- Carries the outer pivot of the spring balancer on a palletizing robot's turret.
- Datum: on the turret's flat table, below the pivot axis, in the plane of the pivot's inner face. x points outward from the balancer, to the robot's left, y forward, z up.
- Pivot pin: 35 mm, axis at z 317. It comes in from outside. Under its 72 mm flange the shank is 113 mm long, and the balancer's bearing must sit on it centred at x −13.5. The flange has four holes for M6 on a 55 mm circle.
- The table offers a seat from y 52 to 456, out to x 71. Nothing stands behind it under the pivot.
- The balancer's body swings inside x −25; only the boss round its bearing comes out to x −2.5.
- Load: up to 15.6 kN at the bearing, forward, tilting 22° up or down.
- A transport bracket needs two M12 threads in an outward face at x 86, y 413 and 441, z 55.
- Yearly need: 1,500. Painted, indoors.

The pivot overhangs the table's rear edge by 52 mm, and its pull tries to lift the foot's rear end. So the foot runs almost the whole length of the seat, and a triangular web rises from it back to the pivot.

About the front toe the load makes 14.5 kN × 317 mm + 5.7 kN × 455 mm = 7,200 N m. Four M16 screws hold it, two near each end, and the rearmost takes about 11 kN. Two 10 mm dowels fix the position, so that the bore lines up with the pivot on the other side.

It is a ductile iron sand casting, moulded flat, with the parting along the web and a window where the web carries least. The boss is 84 mm across and 86 mm long, which leaves the pin 27 mm of shank for the bearing. Foot, both boss faces and the 35 H7 bore are milled. A toe at the front end takes the transport bracket.

The part in CadQuery (millimetres):

```python
"""Balancer support, in the robot's own axes: the origin is on its turning axis, under its base, and x points to its right.
The brief's datum lies at (-403.5, -200, 353), and the brief's x runs the other way."""

from math import cos, radians, sin, tan
import cadquery as cq

X, Y, Z = cq.Vector(1, 0, 0), cq.Vector(0, 1, 0), cq.Vector(0, 0, 1)
LEAD = 0.5  # lead-in chamfer
EDGE = 0.4  # chamfer on cut edges that a hand meets
POINT = 140  # drill point
JIG_POINT = 118

SHOULDER_UP = 670
STOCK = 3  # on machined faces of castings
PIVOT = cq.Vector(-225, -200, SHOULDER_UP)  # the balancer's middle
TRUNNION, PIVOT_BOSS, PIVOT_GAP = 176, 86, 2.5
SUPPORT_SEAT, SUPPORT_SIDE = 353, -396
SUPPORT_BOSS_RADIUS = 42
SUPPORT = [(-146, 351), (250, 351), (250, 392, 10), (-276, 766, 46)]
SUPPORT_FOOT = [(-148, 350), (255, 350), (255, 389, 8), (-148, 389, 8)]
SUPPORT_SLOT = [(-95, 425, 16), (150, 410, 10), (-115, 530, 20)]
SUPPORT_TOE = [(196, 354, 8), (258, 354, 8), (258, 436, 10), (196, 436, 10)]
TOE_OUT = 34
SUPPORT_PARTING = -456
SUPPORT_BOLTS = [(-416, y) for y in (-115, -60, 170, 225)]
SUPPORT_GRIP = 31
SUPPORT_DOWELS = [cq.Vector(-416, y, SUPPORT_SEAT) for y in (-10, 120)]
PIN = 35


def outline(corners):
    """A polygon of (u, v) or (u, v, corner radius)."""
    points = [c[:2] for c in corners]
    sketch = cq.Sketch().polygon([*points, points[0]])
    for c in corners:
        if len(c) > 2:
            corner = cq.selectors.NearestToPointSelector((c[0], c[1], 0))
            sketch = sketch.vertices(corner).fillet(c[2]).reset()
    return sketch


def spun(profile, at, out):
    """A round body from points (radius, height along out)."""
    plane = cq.Plane(origin=at, xDir=Y, normal=Y.cross(out))
    return cq.Workplane(plane).polyline(profile).close().revolve(360, (0, 0, 0), (0, 1, 0))


def drawn(corners, height, draft=1.5, edge=0):
    """A prism that narrows by its draft as it leaves the parting plane, with its far edge rounded."""
    origin = (SUPPORT_PARTING, 0, 0)
    body = cq.Workplane("YZ", origin=origin).placeSketch(outline(corners)).extrude(abs(height), taper=draft)
    if edge:
        body = body.faces(">X").edges().fillet(edge)
    return body if height > 0 else body.mirror("YZ", origin)


def boss(at, axis, radius, height, edge=3):
    """A cast boss; radius: at its top."""
    cone = spun([(0, 0), (radius + height * tan(radians(2)), 0), (radius, height), (0, height)], at, axis)
    return cone.edges(cq.selectors.RadiusNthSelector(0)).fillet(edge)


def blend(body, feature, radius):
    """Joins a feature to the body and fills the inside corner that it makes."""
    old = cq.Compound.makeCompound(body.val().Edges() + feature.val().Edges())
    return (
        body.union(feature)
        .edges()
        .filter(lambda e: old.distance(cq.Vertex.makeVertex(*e.positionAt(0.5).toTuple())) > 0.01)
        .fillet(radius)
    )


def drilled(body, points, out, profile):
    for p in points:
        body = body.cut(spun(profile, p, out))
    return body


SUPPORT_BOSS = cq.Vector(PIVOT.x - TRUNNION - PIVOT_GAP, PIVOT.y, PIVOT.z)
SUPPORT_BACK = SUPPORT_BOSS - X * PIVOT_BOSS


def support_form():
    hub = cq.Vector(SUPPORT_PARTING, PIVOT.y, PIVOT.z)
    form = drawn(SUPPORT, 16, 3, 6).union(drawn(SUPPORT, -16, 3, 6))
    slot = drawn(SUPPORT_SLOT, 17, 10).translate((-17, 0, 0))
    form = form.cut(slot.mirror("YZ", (SUPPORT_PARTING, 0, 0))).cut(slot)
    form = blend(form, drawn(SUPPORT_FOOT, 63, 1), 5)
    form = form.union(drawn(SUPPORT_FOOT, -19, 1))
    form = blend(form, boss(hub, X, SUPPORT_BOSS_RADIUS, SUPPORT_BOSS.x - SUPPORT_PARTING + STOCK), 5)
    form = form.union(boss(hub, -X, SUPPORT_BOSS_RADIUS, SUPPORT_PARTING - SUPPORT_BACK.x + STOCK))
    for height in (-TOE_OUT, 22):
        form = form.union(drawn(SUPPORT_TOE, height, 2, 3))
    return form


def milled_support():
    piece = support_form()

    holes = [(-135, 440), (-165, 530), (-100, 585), (20, 510)]
    piece = piece.cut(
        cq.Workplane("YZ", origin=(SUPPORT_PARTING, 0, 0)).pushPoints(holes).circle(6 / 2).extrude(17, both=True)
    )

    # for a transport bracket
    r = (12 - 1.75) / 2
    piece = drilled(
        piece,
        [cq.Vector(SUPPORT_PARTING - TOE_OUT, y, 408) for y in (213, 241)],
        -X,
        [(0, -24 - r / tan(radians(JIG_POINT / 2))), (r, -24), (r, -20), (6, -20),
         (6, -EDGE), (6 + EDGE + 0.5, 0.5), (0, 0.5)],
    )

    # the seat, with its bolts and dowels
    piece = piece.cut(cq.Workplane("XY").box(130, 585, 8, centered=False).translate((-500, -240, SUPPORT_SEAT - 8)))
    piece = piece.cut(
        cq.Workplane("XY", origin=(0, 0, SUPPORT_SEAT - 1)).pushPoints(SUPPORT_BOLTS).circle(17.5 / 2).extrude(40)
    )
    piece = piece.cut(
        cq.Workplane("XY", origin=(0, 0, SUPPORT_SEAT + SUPPORT_GRIP))
        .pushPoints(SUPPORT_BOLTS).circle(28 / 2).extrude(6.5)
    )
    r = 10.1 / 2
    piece = drilled(
        piece, SUPPORT_DOWELS, -Z,
        [(0, -16 - r / tan(radians(POINT / 2))), (r, -16), (r, 0.5), (0, 0.5)],
    )

    # the side face
    piece = piece.cut(cq.Workplane("XY").box(8, 585, 100, centered=False).translate((SUPPORT_SIDE, -240, 320)))

    # the boss: its two faces and their rims
    r = SUPPORT_BOSS_RADIUS
    for at, out in ((SUPPORT_BOSS, X), (SUPPORT_BACK, -X)):
        piece = piece.cut(spun([(0, 0), (48, 0), (48, 5), (0, 5)], at, out))
        piece = piece.cut(spun([(r - EDGE - 1, 1), (r + 1, -EDGE - 1), (r + 1, 1)], at, out))

    # the pin's bore, with a lead-in
    r, h = PIN / 2, PIVOT_BOSS + 0.5
    piece = piece.cut(
        spun([(0, 0), (r, 0), (r, h - LEAD), (r + LEAD + 0.2, h + 0.2), (0, h + 0.2)], SUPPORT_BOSS + X * 0.5, -X)
    )

    # the pin's bolts
    r = (6 - 1) / 2
    piece = drilled(
        piece,
        [SUPPORT_BACK + cq.Vector(0, 55 / 2 * cos(radians(a)), 55 / 2 * sin(radians(a))) for a in (45, 135, 225, 315)],
        -X,
        [(0, -16 - r / tan(radians(POINT / 2))), (r, -16), (r, -14), (3, -14), (3, 0.5), (0, 0.5)],
    )
    return piece


# the side face's edges lie open
result = milled_support().faces(">X").edges().filter(lambda e: e.Length() > 30).chamfer(EDGE)
```
